- Forms the top of a conveyor pallet; users bolt fixtures to it with M6 threads that they tap.
- Its edges slide into a plastic frame's groove at assembly: 5.3 mm high, 315.6 mm between opposite groove bottoms, with square corners.
- On the conveyor, only two opposite sides of the frame rest on belts and support it, 248 mm apart.
- Four hardened bushings are pressed in from below. Necks: 16.024 to 16.034 mm across, 4.8 mm long, not to stand above the top. Centres from the plate's centre: (-102.5, -142), (142, -102.5), (102.5, 142), (-142, 102.5), each within a 0.04 mm zone.
- Load: 270 N at the centre, with at most 0.2 mm sag, also when the four bushings alone carry it.
- Static charge must pass from it into the bushings.
- Dry indoor air; 4,000 a year.

The groove takes 5 mm sheet with 0.3 mm to spare, and the load agrees. Between the belts, 270 N sags 5 mm steel by about 0.13 mm, and 4 mm by 0.24 mm; on the four bushings it may pass 0.2 mm, which is to be tested. Five millimetres also offers an M6 thread five turns and lets the 4.8 mm necks end below the surface.

I make it 315 mm square, which leaves 0.3 mm at each edge. It is laser cut from levelled S235. Corners of R2 and edges chamfered 0.4 mm keep it from shaving the plastic as it slides in.

A laser cannot hold the bushing fit, so the four holes are cut undersize and bored in one set-up to 15.99 mm, within 15.982 to 16.000. That makes the necks 0.024 to 0.052 mm tight. A 0.3 mm chamfer starts them. Dip paint protects the rest; the holes are masked, because bare steel there carries the charge.

The part in build123d (millimetres):

```python
"""Carrying plate."""

from build123d import *

SIZE = 320  # workpiece carrier 320, over the guide faces
HALF = SIZE / 2
RUNNER_H = 10
BUSH_X, BUSH_Y = 57.5, 18
PLATE = 315
PLATE_T = 5
PLATE_R, PLATE_EDGE = 2, 0.4  # corners and edges that spare the groove
PLATE_HOLE = 15.99  # ISO 286 16 M7: the neck is 0.024 to 0.052 tight
BREAK = 0.3  # broken edges
SIDES = [Rot(Z=angle) * Pos(-HALF, -HALF) for angle in (0, 90, 180, 270)]
BUSH_AT = Pos(BUSH_X, BUSH_Y, RUNNER_H)
PLATE_HOLES = [tuple((side * BUSH_AT).position)[:2] for side in SIDES]

with BuildPart() as plate:
    with BuildSketch():
        RectangleRounded(PLATE, PLATE, PLATE_R)
    extrude(amount=PLATE_T)
    chamfer(faces().filter_by(Axis.Z).edges(), PLATE_EDGE)
    with Locations(*PLATE_HOLES):
        Hole(PLATE_HOLE / 2)
    chamfer(edges(Select.LAST).filter_by(GeomType.CIRCLE), BREAK)

result = plate.part
```
